- The hinge pin of a quadcopter's folding arm. It also sets how far a spring below is squeezed.
- Datum: top face of the upper plate, on the pivot axis; depths in mm.
- 0 to 3: upper plate, reamed to 6.5. This part is fixed in it.
- 3 to 9: the arm, reamed to 6.0, which turns by 55° with little play.
- 9 to 12: lower plate, bore 6.05. A seat in its underside, 12.8 across and 0.55 deep, takes the spring.
- From below comes an M4 × 6 button screw with a disc spring under its head. Tightened with 1 N m, its head must stop at 12 ±0.03, so that the spring alone squeezes the arm. The screw's thread may end 1.4 short of the head.
- This part must be held still from above while the screw is tightened.
- Thrust on the arm, 20 N at 134 mm, tries to part the plates.
- Wet and gritty use. 2,000 a year.

A round part with close steps is a turning job, and stainless 303 cuts well and stands the wet. Seat, barrel, shoulder and thread are made in one chucking, so they run true.

The seat is 6.55 mm over the first 2.4 mm, 0.05 mm tight in its plate. Below it the barrel drops to 5.96 mm: 0.04 mm of play in the arm, and no thread rubbing on it. The barrel is 12 mm long under the head. The screw head stops on its end, whatever the torque.

For that, the mouth is bored out to 4.2 mm for 1.5 mm, which clears the unthreaded part of the screw. That leaves 4.5 mm of thread engaged.

An 11.5 mm head, 2.2 mm high with a bevelled rim, holds the upper plate down against thrust. A hexagon socket takes a 4 mm key, which keeps the sleeve from turning while the screw is tightened.

The part in CadQuery (millimetres):

```python
"""Pivot sleeve."""

import math
import cadquery as cq

ARM_T = 6
PLATE_T = 3
M4 = 4
M4_CORE = 3.3
DRILL_POINT = 118
PIVOT_D = 6
PIVOT_PLAY = 0.04
HEAD_D, HEAD_H, HEAD_TOP_D, HEAD_BEVEL = 11.5, 2.2, 8.5, 1.2
SEAT_D, SEAT_TIGHT, SEAT_L, SEAT_LEAD = 6.5, 0.05, 2.4, 0.5  # pressed into the main plate
BARREL_L = 2 * PLATE_T + ARM_T  # the screw is tightened on its end with 1 N m, so that the spring alone squeezes the arm
BARREL_THREAD_L, BARREL_DRILL_L, BARREL_MOUTH, BARREL_EDGE = 7.2, 8.4, 0.3, 0.15
RUN_OUT_D, RUN_OUT_L = 4.2, 1.5  # lets the head seat: an ISO 7380 screw's thread may end two pitches short of it
SOCKET_AF, SOCKET_L, SOCKET_DRILL_D, SOCKET_DRILL_L, SOCKET_MOUTH_D = 4.05, 2.2, 4.1, 2.7, 4.8  # for a 4 mm key: 4.02 to 4.095 by ISO 4762
EDGE = 0.3


def cone(d):
    return d / 2 / math.tan(math.radians(DRILL_POINT / 2))


barrel, seat, pilot, end = (PIVOT_D - PIVOT_PLAY) / 2, (SEAT_D + SEAT_TIGHT) / 2, SOCKET_DRILL_D / 2, -BARREL_L
sleeve = (
    cq.Workplane("XZ")
    .polyline([
        (0, end + BARREL_DRILL_L + cone(M4_CORE)), (M4_CORE / 2, end + BARREL_DRILL_L), (M4_CORE / 2, end + BARREL_THREAD_L),
        (M4 / 2, end + BARREL_THREAD_L), (M4 / 2, end + RUN_OUT_L + cone(RUN_OUT_D - M4)), (RUN_OUT_D / 2, end + RUN_OUT_L),
        (RUN_OUT_D / 2, end + BARREL_MOUTH - (RUN_OUT_D - M4) / 2), (M4 / 2 + BARREL_MOUTH, end), (barrel - BARREL_EDGE, end),
        (barrel, end + EDGE), (barrel, -SEAT_L - SEAT_LEAD), (seat, -SEAT_L), (seat, 0), (HEAD_D / 2, 0), (HEAD_D / 2, HEAD_H - HEAD_BEVEL),
        (HEAD_TOP_D / 2, HEAD_H), (SOCKET_MOUTH_D / 2, HEAD_H), (pilot, HEAD_H - SOCKET_MOUTH_D / 2 + pilot),
        (pilot, HEAD_H - SOCKET_DRILL_L), (0, HEAD_H - SOCKET_DRILL_L - cone(SOCKET_DRILL_D)),
    ])
    .close()
    .revolve(360, (0, 0, 0), (0, 1, 0))
)
socket = cq.Workplane("XY", origin=(0, 0, HEAD_H)).polygon(6, SOCKET_AF / math.cos(math.radians(30))).extrude(-SOCKET_L)

result = sleeve.cut(socket)
```
